The front of this clean-air cabinet slopes, and a clear shield closes it. We need the left post of that slope. It supports the cabinet's head and gives the shield its resting position.

Datum: the cabinet's base plane and front edge. The post's front face starts there and leans back 95 mm in 485 mm of height. It stands on a flat 30 mm wide rail. On top of it continues a vertical 30 mm square steel tube, 1.5 mm thick, with its front face at 95 mm. A horizontal tube of the same size meets its rear face at the base, with the side window above it.

The shield's upper leaf hangs beside the post's inner face with 2 mm of play, and its back lies 5.1 mm behind the plane of the post's front face. It rests on a rubber buffer, 11 mm in diameter and 8 mm long, which an M5 x 20 screw holds against the inner face, 240 mm up the slope from the foot of the post's centreline.

The head puts at most 245 N on the post, a quarter of 100 kg. Surfaces are wiped with 70% ethanol. 1,000 a year.

The post continues the tube above it, so it is the same 30 x 1.5 mm square steel, sawn, welded and powder-coated. It is 493 mm long on its centreline.

The slope is atan(95 / 485) = 11.1 degrees. The foot is cut at that angle to stand flat. The top is cut at half of it, 5.5 degrees: on the plane that halves the bend, both tubes show the same outline and the weld can be ground flush.

The lean puts the head's weight 95 mm behind the foot. Even without help from the rest of the frame that gives 245 x 95 / 1,548 = 15 MPa.

The buffer must touch the leaf's back, so its axis lies 5.1 + 5.5 = 10.6 mm behind the front face. There the inner wall has a 7.2 mm hole for an M5 rivet nut, because 1.5 mm of steel holds less than two turns of M5 thread. The nut's head is countersunk, and the buffer sits flat on the post.

The model, in build123d:

```python
"""Left front post, lying along x; the origin is the foot of its centreline, +y its front and +z its inner side."""

from math import atan, cos, degrees, radians, sin, tan
from build123d import *

TUBE, WALL, TUBE_R = 30, 1.5, 1.5  # square tube
HALF = TUBE / 2
RIVET_NUT = {5: 7.2, 8: 11.2, 10: 13.2}  # 0.2 over the nominal hole, for the powder coat; the nut swells to fill it
RIVET_NUT_HEAD = 0.8
STAND_H = 555
Z_STAND = 110
CABINET_H = 860
HEAD_H = 375
SETBACK = 95
Z_BASE = Z_STAND + STAND_H
Z_TOP = Z_BASE + CABINET_H
Z_HEAD = Z_TOP - HEAD_H
LEAN = degrees(atan(SETBACK / (Z_HEAD - Z_BASE)))
SIN = sin(radians(LEAN))
COS = cos(radians(LEAN))
POST_L = (SETBACK + HALF - HALF / COS) / SIN
LEAF_T = 5
PIN_H = 5
STOP_AT = 240
BUFFER_D = 11
RIGHT = (0, 0, 1)


def tube(start, end, mitres=(0, 0), drilled=(), nuts=()):
    """drilled: (x, face, diameter); nuts: (x, y, face, thread) of countersunk rivet nuts."""
    with BuildPart() as piece:
        with BuildSketch(Plane.YZ.offset(start - TUBE)):
            RectangleRounded(TUBE, TUBE, TUBE_R)
            Rectangle(TUBE - 2 * WALL, TUBE - 2 * WALL, mode=Mode.SUBTRACT)
        extrude(amount=end - start + 2 * TUBE)
        split(bisect_by=Plane((start, 0, 0), z_dir=(1, -tan(radians(mitres[0])), 0)))
        split(bisect_by=Plane((end, 0, 0), z_dir=(-1, tan(radians(mitres[1])), 0)))
        for x, face, d in drilled:
            with Locations(Plane(Vector(x, 0, 0) + Vector(face) * HALF, z_dir=face)):
                Hole(d / 2, 2 * WALL)
        for x, y, face, thread in nuts:
            with Locations(Plane(Vector(x, y, 0) + Vector(face) * HALF, z_dir=face)):
                CounterSinkHole(RIVET_NUT[thread] / 2, RIVET_NUT[thread] / 2 + RIVET_NUT_HEAD, 2 * WALL, 90)
    return piece.part


STOP_Y = HALF + PIN_H * COS - PIN_H - LEAF_T - BUFFER_D / 2  # the stop's buffer lies against the upper leaf
face = RIGHT

result = tube(0, POST_L, (-LEAN, -LEAN / 2), nuts=[(STOP_AT, STOP_Y, face, 5)])
```
